The bridge of a benchtop robot stands on two posts, each an upright channel that is open to the outside. This part closes and dresses the left one, which also carries the air supply. 300 a year.

Heights are above the bench; distances forward or back are from the post's centreline.
- Post: 121.2 mm fore and aft, 26.5 mm deep, top at 669 mm. Its front and rear faces have M4 threads at heights 100 and 505 mm, 13 mm from its inner side.
- Chassis: its edge, 25 to 33 mm high, ends 0.9 mm inside the post's open side and should be hidden.
- Air regulator's bracket: two M4 screws at height 196 mm, on the centreline and 44 mm forward; it bears on this part down to 13 mm below them. A tugged hose pulls down with 50 N, 23.5 mm out.
- Three air tubes come out 35 mm behind the centreline at height 88 mm, through a 16 mm rubber grommet.
- In full view, and touched by hand.

A long, light cover at a few hundred a year suits laser cutting and folding. It is 1 mm DC01, powder coated: an outer wall 124 mm wide with front, rear and top folded in by 27.5 mm. Inside it measures 122 mm, so it has 0.4 mm a side over the post for paint and bending.

The front and rear walls stop 0.5 mm above the chassis, but the outer wall runs on down to 23.5 mm and hides the chassis edge.

Clinch nuts give the thin wall its threads for the regulator; their holes are 5.4 mm. The hose's pull, 50 N × 23.5 mm over a height of 13 mm, comes to about 45 N on each nut. The tubes' hole takes the grommet, which covers the cut edge.

Screw holes of 5 mm leave M4 screws room to find the post. Exposed edges over 10 mm long are broken by 0.3 mm, for hands and for the paint. The shorter ones, at the bend reliefs and at the sides of the outer wall's foot (7.5 mm), are drawn square and must be deburred by hand before painting.

CAD program (CadQuery, mm):

```python
"""Left column cover, drawn half a turn from its place on the machine: x = 0 is its outer face and +x points outward, y = 0 is the post's centreline
and +y points forward, so RIGHT, LEFT, REAR and FORE are reversed here. z is the height above the bench."""

import cadquery as cq

CLINCH = {3: (4.2, 6.3, 1.5), 4: (5.4, 7.9, 2)}  # clinch nuts: shank, body, height
SHEET = 1.5
THIN = 1
SEAM = 0.5
EDGE_BREAK, RELIEF_L = 0.3, 10  # the covers' broken edges; the longest edge of a relief that stays square
HALF_W = 307.5
FOOT_H, CHASSIS_T = 25, 8
FLOOR_Z, SKIRT_Z = FOOT_H + CHASSIS_T, FOOT_H - SHEET
COLUMN_IN, COLUMN_Y, COLUMN_D, BRIDGE_Z = 280, 542, 124, 671
COLUMN_SCREW_X, COLUMN_SCREW_Z = 293, (100, 505)
POST_SLOT_Y = 35
REGULATOR, REGULATOR_SCREWS, REGULATOR_SCREW_Z = cq.Vector(-331, 520, 180), 44, 16
POST_SLOT_Z, GROMMET_D = 88, 16


def make_column_cover(edge=EDGE_BREAK):
    y, depth = COLUMN_D / 2, HALF_W - COLUMN_IN
    bend, relief = 2 * THIN, 2.5 * THIN  # outer bend radius; notch beside the bends
    low, high = FLOOR_Z + 0.5, BRIDGE_Z - relief
    u, v = y - relief, y - THIN - SEAM

    # main wall with its two side flanges
    cover = (
        cq.Workplane("XY", origin=(-depth, 0, low))
        .box(depth, 2 * y, BRIDGE_Z - low, centered=(False, True, False))
        .edges("|Z and >X")
        .fillet(bend)
        .faces("<X or |Z")
        .shell(-THIN)
    )

    # skirt below the side flanges, with the bend reliefs above it
    skirt = cq.Workplane("XY", origin=(-THIN, 0, SKIRT_Z)).box(
        THIN, 2 * y, low - relief - SKIRT_Z, centered=(False, True, False)
    )
    neck = cq.Workplane("XY", origin=(-THIN, 0, SKIRT_Z)).box(
        THIN, 2 * u, low - SKIRT_Z, centered=(False, True, False)
    )
    cover = cover.union(skirt.union(neck))

    # top flange, between the side flanges
    corner = cq.Workplane("XY", origin=(-bend, 0, high)).box(
        2 * bend, 2 * y + 2, 2 * relief, centered=(False, True, False)
    )
    fold = (
        cq.Workplane("XZ")
        .moveTo(0, high)
        .lineTo(0, BRIDGE_Z - bend)
        .tangentArcPoint((-bend, BRIDGE_Z), relative=False)
        .lineTo(-depth, BRIDGE_Z)
        .lineTo(-depth, BRIDGE_Z - THIN)
        .lineTo(-bend, BRIDGE_Z - THIN)
        .tangentArcPoint((-THIN, BRIDGE_Z - bend), relative=False)
        .lineTo(-THIN, high)
        .close()
        .extrude(u, both=True)
    )
    top = cq.Workplane("XY", origin=(-depth, 0, BRIDGE_Z - THIN)).box(
        depth - bend, 2 * v, THIN, centered=(False, True, False)
    )
    cover = cover.cut(corner).union(fold.union(top))

    # column screws, through both side flanges
    screws = (
        cq.Workplane("XZ")
        .pushPoints([(COLUMN_SCREW_X - HALF_W, z) for z in COLUMN_SCREW_Z])
        .circle(5 / 2)
        .extrude(y + 1, both=True)
    )
    cover = cover.cut(screws)

    # break the long cut edges on both faces
    return cover.edges("|X or <X or <Z").filter(lambda e: e.Length() > RELIEF_L).chamfer(edge)


cover = make_column_cover(EDGE_BREAK)

regulator_screws = (
    cq.Workplane("YZ", origin=(0, COLUMN_Y - REGULATOR.y, REGULATOR.z + REGULATOR_SCREW_Z))
    .pushPoints([(-REGULATOR_SCREWS / 2, 0), (REGULATOR_SCREWS / 2, 0)])
    .circle(CLINCH[4][0] / 2)
    .extrude(-THIN)
)
# the three air tubes come out here, through their grommet
grommet = cq.Workplane("YZ", origin=(0, -POST_SLOT_Y, POST_SLOT_Z)).circle(GROMMET_D / 2).extrude(-THIN)

result = cover.cut(regulator_screws).cut(grommet)
```
